- Holds a safety switch behind a cabinet door, so that heating stops when the door opens. There is one for each of two doors.
- Datums: the cabinet floor's upper face, to which the part is fixed, and the cabinet's front.
- The switch is 16 mm wide, 60 mm deep and 30 mm high. Its centre is 67.7 mm above the floor and 50 mm behind the front. Two M4 screws pass sideways through it, 20 mm apart in height, about that centre.
- Its plunger points forward and reaches the door over a folded lip. The lip stands 43.5 mm above the floor, and its rear face is 23.5 mm behind the front.
- The shut door presses the plunger in by 6 mm. Take 10 N, straight back. The switch point must not drift.
- The screws are driven from the switch's side; no tool should be needed behind.
- Dry indoor air. 40 a year.

If the bracket gives when the door presses the plunger, the switch point moves. I therefore stand its wall edge-on to the door, beside the switch. It is an angle of 1.52 mm DC01, laser-cut, folded once and tumbled, then powder coated together with the cabinet once it is welded in.

- **Wall:** 40 mm deep along the push. Turned to face the door, the same sheet would bend by 10 x 67.7³ / (3 x 205,000 x 11.7) = 0.43 mm; edge-on, the bending is below 0.001 mm, and the push, 9 mm beside the sheet, twists it by an estimated 0.01 mm.
- **Height:** 85 mm, which carries the switch high enough for its plunger to clear the door lip and covers the switch's full height.
- **Front edge:** 30 mm behind the cabinet's front, 6.5 mm clear of the lip.
- **Foot:** 30 mm wide, turned away from the switch and welded to the floor.
- **Holes:** two of 5.4 mm, 20 mm apart, for M4 clinch nuts, so no spanner is needed behind.

The model, in CadQuery:

```python
"""Interlock bracket. z = 0 is the cabinet floor's upper face; the cabinet's front lies at x = -50, and the switch on the -y side."""

import cadquery as cq

SHEET = 1.52
BEND_R = SHEET
TUBE = 50.8
CLINCH = {4: (5.4, 7.9), 5: (6.4, 8.7)}
FRAME_Z = 110
DECK_Z = FRAME_Z + TUBE
INTERLOCK_Z = 230
INTERLOCK_HOLES = 20
INTERLOCK_ANGLE = (40, 30, 85)

width, foot, height = INTERLOCK_ANGLE
outer_r = BEND_R + SHEET

bracket = (
    cq.Workplane("YZ")
    .moveTo(0, height)
    .lineTo(0, outer_r)
    .tangentArcPoint((outer_r, 0), relative=False)
    .lineTo(foot, 0)
    .lineTo(foot, SHEET)
    .lineTo(outer_r, SHEET)
    .tangentArcPoint((SHEET, outer_r), relative=False)
    .lineTo(SHEET, height)
    .close()
    .extrude(width / 2, both=True)
)

holes = (
    cq.Workplane("XZ", origin=(0, 0, INTERLOCK_Z - DECK_Z - SHEET))
    .rarray(1, INTERLOCK_HOLES, 1, 2)
    .circle(CLINCH[4][0] / 2)
    .extrude(2 * SHEET, both=True)
)

result = bracket.cut(holes)
```
